- A needle guide hangs on a 4 mm rod that slides 41 up and down. This part sits on the rod's top: it stops the guide at the bottom, takes the return spring's pull, and gives a lock something to hold.
- Datum: centre of the rod's top face, with the guide down. The rod has an M2.5 thread in its end. x is to the right, y to the rear.
- Stop ledge: its top is at z = 0, from x = -13 leftward to a rib at -19.
- Spring: hangs below at x = -9 from an eye with an M3 stud, and pulls down with 4 to 8.8 N.
- Lock pin: 2.5 thick, at x = -13, underside at z = 7.25. It comes from the front as far as y = 0.3. With the pin in, a guide that strikes something is pushed up with as much as 53 N: 45 from the drive that lowers it, and 8 of weight.
- Room while moving: a plate at y = -3.5, a rail at y = 4, and a sliding carrier at x = 3.8.
- 500 a year.

Rod, spring and ledge lie in one row, so a plain bar 20 x 6.4 x 7 joins them. It overlaps the ledge by 4. At rest the ledge alone bears the spring's 4 N, as the rod slides freely. The spring pulls 4 beside the ledge, and the rod keeps the bar from tipping: 4 x 4 = 16 N mm.

The height of 7 leaves 0.25 under the lock pin: the pin slides in freely, yet the guide can hardly lift. Pin and bar overlap by 3.5. The width of 6.4 leaves 0.3 to the plate in front and 0.8 to the rail behind. The plate keeps the bar's long end from turning forward on the rod, but not backward: after about 3° it would meet the rail, and the screw turns it that way as it is tightened. So a 0.3 shim is laid between bar and plate, and the bar's long end is pressed against it until the screw is tight. The shim alone would not do: the screw has 0.2 of play in its hole, and the short end reaches only 3 past the rod's centre, so the bar could still turn back by about 4°.

Off its ledge, the bar carries the spring on a lever of 9: 8.8 x 9 = 79 N mm. On the section beside the screw hole that is about 3 MPa. Locked, the bar carries more: 53 x 13 = 689 N mm between rod and pin, or about 24 MPa. Aluminium 6061-T6 yields at 240 or more, so it will do.

One M2.5 screw holds it to the rod, and an M3 thread takes the spring's eye. Both holes are made from below in the setting that mills the outline; then the top is faced.

The part in CadQuery (millimetres):

```python
"""Guide flag. The brief's datum, the centre of the rod's top face, lies at (-10, -19.5, 106) here; the axes point the same way."""

import cadquery as cq

CLEARANCE = {2: 2.4, 2.5: 2.9, 3: 3.4, 4: 4.5, 5: 5.5, 6: 6.6}

GUIDE_ROD_X = 10
GUIDE_ROD_Y = -19.5
FLAG_X = (-27, -7)
FLAG_W = 6.4
FLAG_Z = (106, 113)
RETURN_X = -19

# it rests on the stop ledge, and the lock pin holds it there
flag = (
    cq.Workplane("XY", origin=(sum(FLAG_X) / 2, GUIDE_ROD_Y, FLAG_Z[0]))
    .box(FLAG_X[1] - FLAG_X[0], FLAG_W, FLAG_Z[1] - FLAG_Z[0], centered=(True, True, False))
    .faces(">Z")
    .workplane(origin=(0, 0, 0))
    # Clearance hole for the M2.5 screw into the guide rod
    .pushPoints([(-GUIDE_ROD_X, GUIDE_ROD_Y)])
    .hole(CLEARANCE[2.5])
    # The M3 thread for the spring eye's stud
    .pushPoints([(RETURN_X, GUIDE_ROD_Y)])
    .hole(3)
)

result = flag
```
